- With this ring a gloved user chooses the mode of a hand pipette, turning it 25° either way against up to 53 N·mm of spring and friction. This may take at most 4.5 N of finger force.
- Datum: z up from the shoulder of the hub that carries it.
- Hub: 9.4 mm at the shoulder, 9.1 mm at its top, z 11.55. Slots 1.6 mm wide at 45° start at z 3.3 and flank two stiff prongs. Two snap arms have barbs 10.1 mm across, with their undersides at z 9.95.
- Cap below: top at z −0.2, with a collar 12.3 mm inside and 14.6 mm outside up to z 1.8.
- Volume knob above: 15.8 mm across, underside at z 12.1, pressed down 0.5 mm. It is hollow between radii 4.3 and 6.5.
- A rough twist of 0.5 N·m must do no harm.
- Drips fall on it from above and must not enter the hub; wiped with 70 % ethanol.
- Quantity: 20,000 a year.

The diameter follows from the finger force: half way up the side, at a radius of 12.2 mm, 53 N·mm takes 4.3 N. Eight pads stand 0.7 mm proud of the side, so a glove finds hold.

The pads begin 0.7 mm outside the knob and rise 1 mm above the deck. Drips landing on the deck run off between them. Round the hub's opening an upstand of 2 mm reaches into the hollow knob and keeps liquid out of the bore.

Four keys, 1.5 mm wide and 6.5 mm long, engage the hub's slots. In either direction two of them bear on the stiff prongs. At 0.5 N·m each takes 500 / (2 × 4.25) = 59 N, a shear of 59 / (1.5 × 6.5) = 6 MPa, which ABS carries easily. The hub's barbs snap over a ledge at z 9.8.

The wheel is hollow from below, with a 1.4 mm deck. That makes room for the cap's collar and lets a plain two-plate mould form everything.

The part in build123d (millimetres):

```python
"""Wheel."""

from build123d import *

CUT, CLIP = Mode.SUBTRACT, Mode.INTERSECT
DRAFT = 0.6
BARB = 0.4
WHEEL_Z, WHEEL_H, WHEEL_D, WHEEL_PADS, WHEEL_DECK = 211.2, 12.1, 26.4, 8, 11.1
WHEEL_FLOOR, UPSTAND = 9.8, 2  # upstands under knob and wheel keep spills out of the bores
KNOB_D = 15.8
HUB_D = 9.4
KEY_Z = 214.5
KEY_W = 1.6


def spin(*profile, mode=Mode.ADD):
    """Revolves an outline of (r, z) about Z."""
    return revolve(Face(Wire.make_polygon([(r, 0, z) for r, z in profile])), Axis.Z, mode=mode)


def wheel_cone(relief, top):
    """The wheel's outside, over its pads or so much under them."""
    r = WHEEL_D / 2 - 0.2 - relief
    with BuildPart() as cone:
        with BuildSketch(Plane.XZ) as profile:
            Polygon((0, 0), (r, 0), (r - 1.65 * top / WHEEL_H, top), (0, top), align=None)
            fillet(profile.vertices().group_by(Axis.Y)[-1].sort_by(Axis.X)[-1], 2.6 - relief)
        revolve(axis=Axis.Z)
    return cone.part


r, bore, top = WHEEL_D / 2, HUB_D / 2, WHEEL_DECK + UPSTAND
with BuildPart() as pads:
    with BuildSketch(*[Plane.XZ.rotated((0, 0, 360 * k / WHEEL_PADS)).offset(KNOB_D / 2 + 0.7) for k in range(WHEEL_PADS)]):
        Polygon((-3.4, 0), (3.4, 0), (2.1, WHEEL_H + 1), (-2.1, WHEEL_H + 1), align=None)
    extrude(amount=5, taper=8)
    add(wheel_cone(0, WHEEL_H), mode=CLIP)
with BuildPart() as wheel:
    add([wheel_cone(0.7, WHEEL_DECK), pads.part])
    spin((0, 0), (r, 0), (r - 0.1, 0.9), (0, 0.9))
    spin((0, WHEEL_DECK), (bore + 1.4, WHEEL_DECK), (bore + 1.35, top), (0, top))
    spin((0, WHEEL_FLOOR), (bore + BARB, WHEEL_FLOOR), (bore + BARB + 0.04, top), (0, top), mode=CUT)
    spin((bore + 1.2, 0), (r - 2.2, 0), (r - 3.4, WHEEL_DECK - 2.2), (r - 4.1, WHEEL_DECK - 1.4), (bore + 1.35, WHEEL_DECK - 1.4), mode=CUT)
    spin((0, 0), (bore + 0.05, 0), (bore - 0.07, WHEEL_FLOOR), (0, WHEEL_FLOOR), mode=CUT)
    with BuildSketch(Plane.XY.offset(KEY_Z - WHEEL_Z)):  # keys in the hub's slots
        with PolarLocations(bore - 0.2, 4, 45):
            Rectangle(1.2, KEY_W - 0.1)
    extrude(amount=WHEEL_Z + WHEEL_FLOOR - KEY_Z, taper=-DRAFT)

result = wheel.part
```
